A robot's overview camera needs a post that holds it above the work.

1. Below, the post stands in a 16 mm bore, 28 mm deep, and is held by two M4 set screws, 7 and 21 mm above the bore's floor.
2. Above, a camera holder with a 16.2 mm socket, 25 mm deep, slides over it. An M3 screw passes right through both, 12 mm below the post's top and square to the direction of view.
3. The top must be 271 mm above the bore's floor. The camera's pivot is 18 mm higher.
4. A 20 N knock at the pivot may move it by 2 mm at most and must leave no bend.
5. The camera's lead is tied along the outside.
6. Keep it light: it rides at the top of a robot that can tip.
7. Splashes and wiping; 100 a year.

Stiffness and weight decide this one. A drawn 6061 tube of 15.875 mm (5/8 inch) slides into both sockets as bought, so it only has to be sawn to 271 mm, drilled and anodised.

The knock acts 261 mm above the mouth of the bore: 20 x 0.261 = 5.2 N m. With a 1.6 mm wall the section modulus is 233 mm³, so the stress is 22 MPa, far below yield. The pivot moves 0.9 mm, under half the limit. A solid bar would be stiffer but would weigh about 145 g against 52 g, all of it at the top of the robot.

The only feature is a 3.4 mm hole through both walls, 12 mm below the top, for the holder's screw. It stops the camera from turning or lifting off. The lower end stays plain, because the set screws press on the tube at any angle and the camera can be aimed before they are tightened.

The part in CadQuery (millimetres):

```python
"""Front mast."""

import cadquery as cq

CLEAR = {3: 3.4, 4: 4.5, 5: 5.5, 6: 6.6, 8: 9}
MAST_D = 15.875
MAST_WALL = 1.6
FRONT_MAST_L = 271
STALK_SCREW_Z = -12


def mast(length):
    tube = cq.Workplane("XY").circle(MAST_D / 2).circle(MAST_D / 2 - MAST_WALL).extrude(length)
    screw_hole = (
        cq.Workplane("YZ", origin=(0, 0, length + STALK_SCREW_Z))
        .circle(CLEAR[3] / 2)
        .extrude(MAST_D, both=True)
    )
    return tube.cut(screw_hole)


def make_front_mast():
    return mast(FRONT_MAST_L)


result = make_front_mast()
```
